Three fingers of a prosthetic hand share one pull through a small rocking piece.

- It rocks up to 50° either way on a fixed 3 mm pin, in a fork with a 4.4 mm gap.
- One 0.8 mm cord runs from the middle finger round this piece to the ring finger. It must slide, so that either finger can stop first. A polished steel roller, 4 × 4 mm, is available for the bend.
- A second 0.8 mm cord is tied here and runs to the little finger.
- The three fingers should pull alike, within a third.
- Total pull is 126 N at the rated effort. The little finger's cord may reach 260 N if that finger alone is held open.
- Build 30 a year, with no moulds.

Equal fingers need unequal arms, because one end carries two cord runs and the other only one. A wheel for the bend sits 6.8 mm to one side of the pin and the tie 11 mm to the other. Without friction the little finger then gets 2 × 6.8/11 = 1.24 times the pull of each neighbour.

On the fixed steel roller, friction would take this past the third allowed. The cord bends some 150°, and even at a friction of 0.1 one run could pull e^(0.1 × 2.6) = 1.3 times the other. The little finger would then get 1.24 × (1 + 1.3)/2 = 1.43 times the pull of its weaker neighbour. So the cord goes round a bronze wheel instead, 4 mm across and 1.2 mm thick, which turns oiled on a 2 mm steel pin. Friction then acts at a radius of 1 mm against the cord's 2.4 mm and takes 0.1 × 1/2.4 = 4% from the weaker run. The 3 mm pin must be oiled too: its friction adds 0.1 × 126 × 1.5/11 = 1.7 N to the little finger's 48 N, or 4%, and dry it could add twice that and miss the third. The two runs spread by some 30°, which takes 3% off their turning force. Together that makes 1.24 × 1.04 × 0.97/0.96 = 1.30, within the third.

The body is a 4 mm plate in PA12, which leaves 0.2 at each side of the fork. Powder printing makes its inside slot without a mould. The slot is 1.4 mm high and goes round the wheel, so the cord runs on bronze between two cheeks of 1.3 mm, in whose 2.1 mm holes the ends of the wheel's pin are glued.

The hub is 11 mm across with a 3.2 mm running hole. The tie end is 5.5 mm across with a 1.5 mm hole. At 260 N the body bends hardest across the pin's hole: 260 × 11 / 79 mm³ = 36 MPa. That is near what PA12 bears, so this rare case needs a test.

The model, in CadQuery:

```python
"""Spreader."""

import math
import cadquery as cq

CORD_D = 0.8
JOURNAL_PLAY = 0.2
GLUE_PLAY = 0.1
PIN_SIZE = 3
SPREADER_THICK = 4
SPREADER_HUB = 11
SPREADER_ENDS = (8, 5.5)
WHEEL_AT, WHEEL_D, WHEEL_SLOT, WHEEL_PIN, TIE_AT, TIE_D = (1, -6.8), 4, 1.4, 2, (1, 11), 1.5


def polar(r, angle):
    return cq.Vector(r * math.cos(math.radians(angle)), r * math.sin(math.radians(angle)))


def arms(thick, hub, *ends):
    """A lever: a round hub, and an arm that tapers from it to each round end, (centre, diameter)."""
    lever = cq.Workplane("XY").circle(hub / 2).extrude(thick / 2, both=True)
    for at, d in ends:
        at = cq.Vector(*at)
        heading, turn = math.degrees(math.atan2(at.y, at.x)), math.degrees(math.acos((hub - d) / 2 / at.Length))
        arm = (
            cq.Workplane("XY")
            .polyline([at + polar(d / 2, heading + turn), polar(hub / 2, heading + turn), polar(hub / 2, heading - turn), at + polar(d / 2, heading - turn)])
            .threePointArc(at + polar(d / 2, heading), at + polar(d / 2, heading + turn))
            .close()
            .extrude(thick / 2, both=True)
        )
        lever = lever.union(arm)
    return lever


# the slot in which the cord goes round the wheel
slot = (
    cq.Workplane("XY")
    .box(30, 20, WHEEL_SLOT, centered=(True, False, True))
    .translate((0, WHEEL_D / 2 + 1.5 * CORD_D - 20, 0))
    .rotate((0, 0, 0), (0, 0, 1), 30)
    .translate((*WHEEL_AT, 0))
)

spreader = (
    arms(SPREADER_THICK, SPREADER_HUB, *zip((WHEEL_AT, TIE_AT), SPREADER_ENDS))
    .cut(slot)
    .faces(">Z")
    .workplane(origin=(0, 0, 0))
    .hole(PIN_SIZE + JOURNAL_PLAY)
    .pushPoints([WHEEL_AT])
    .hole(WHEEL_PIN + GLUE_PLAY)  # the wheel's pin is glued in the cheeks
    .pushPoints([TIE_AT])
    .hole(TIE_D)
)

result = spreader
```
